- A child presses it in by hand to clamp bare lead ends in a socket, and pulls it out to rewire.
- Datum: the socket's rim, about 7.3 mm across.
- Inside is a brass eyelet, bore 2.9 mm, from 1.0 to 4.4 mm below the rim.
- Two or three stranded 28 AWG leads, 1 mm over the insulation, enter through one notch 3.4 mm wide and 1 deep. Their strands bend down into the eyelet.
- The cap must stay in with or without leads, and hide the brass.
- Sockets stand 12.5 mm apart; fingers need room between.
- Currents up to 0.18 A pass from strand to eyelet. Splashes are likely.
- 300,000 a year: three per boat.

Strands vary in number and lie unevenly, so the wedge has to give. Soft LDPE does, where a hard plastic would cut strands or fall out.

The stem is 2.6 mm across in the 2.9 bore, leaving 0.15 mm all round for the strands. It tapers by 3° a side toward its tip, 5 mm below the rim, so it starts easily and tightens as it goes down.

Three narrow ribs reach 3.1 mm across and hold the cap even in an empty eyelet. The leads come in between two of them.

The head is 7.8 mm across, so it seats on the rim and hides the brass, yet leaves 4.7 mm to the next cap. It is 4.3 high with eight flutes for grip. A ring-shaped hollow round the stem keeps the moulding from sinking.

The model, in build123d:

```python
"""Terminal cap."""

from math import radians, tan
from build123d import *

DRAFT = 0.6  # on walls, ribs and bosses
GRIP = 0.2  # interference across a clip, jaw, tab or crush rib: twice what mouldings scatter
LEAD_IN = 0.3
EYELET_D = 3.5
EYELET_WALL = 0.3
CAP_D, CAP_H, CAP_FLUTES, CAP_FLUTE_D, CAP_CROWN = 7.8, 4.3, 8, 9, 0.9
CAP_STEM_L, CAP_CORE_D, CAP_TAPER, STRAND_GAP = 5, 5, 3, 0.15  # the soft, tapered stem wedges the strands in this gap round it
CAP_RIB_W, CAP_RIB_END = 0.5, 2.8  # three ribs hold the cap, with or without leads
WIRE_D = 1


def lean(height, draft=DRAFT):
    """How far a drafted wall moves in over that height."""
    return abs(height) * tan(radians(draft))


class Post(BasePartObject):
    """A round boss or hole of diameter d at z[0], which narrows by its draft toward z[1]."""

    def __init__(self, d, z, draft=DRAFT, mode=Mode.ADD):
        plane, height = Plane((0, 0, z[0]), z_dir=(0, 0, z[1] - z[0])), abs(z[1] - z[0])
        post = Solid.make_cone(d / 2, d / 2 - lean(height, draft), height, plane) if draft else Solid.make_cylinder(d / 2, height, plane)
        super().__init__(post, mode=mode)


bore = EYELET_D - 2 * EYELET_WALL
stem, rib = bore - 2 * STRAND_GAP, (bore + GRIP) / 2
with BuildPart() as cap:
    with BuildSketch(Plane.XZ):
        with BuildLine():
            shoulder = (CAP_D / 2 - lean(CAP_H), CAP_H - CAP_CROWN)
            Polyline(shoulder, (CAP_D / 2, 0), (0, 0), (0, CAP_H))
            TangentArc((0, CAP_H), shoulder, tangent=(1, 0))
        make_face()
    revolve(axis=Axis.Z)
    with PolarLocations((CAP_D + CAP_FLUTE_D) / 2 - 0.5, CAP_FLUTES, 180 / CAP_FLUTES):
        Post(CAP_FLUTE_D, (CAP_H, 0), mode=Mode.SUBTRACT)
    Post(CAP_CORE_D, (0, CAP_H - 2), mode=Mode.SUBTRACT)  # cored out
    Post(stem, (-WIRE_D, CAP_H - 2), -DRAFT)
    Post(stem, (-WIRE_D, -CAP_STEM_L), CAP_TAPER)
    chamfer(cap.edges().group_by(Axis.Z)[0], LEAD_IN)
    with BuildPart(mode=Mode.PRIVATE) as ridge:
        with BuildSketch(Plane.XZ):
            Polygon((stem / 4, CAP_H - 2), (stem / 4, LEAD_IN - CAP_STEM_L), (stem / 3, LEAD_IN - CAP_STEM_L), (rib, -CAP_RIB_END), (rib, CAP_H - 2), align=None)
        extrude(amount=CAP_RIB_W / 2, both=True)
    with PolarLocations(0, 3):  # the leads come in between two of them
        add(ridge.part)

result = cap.part
```
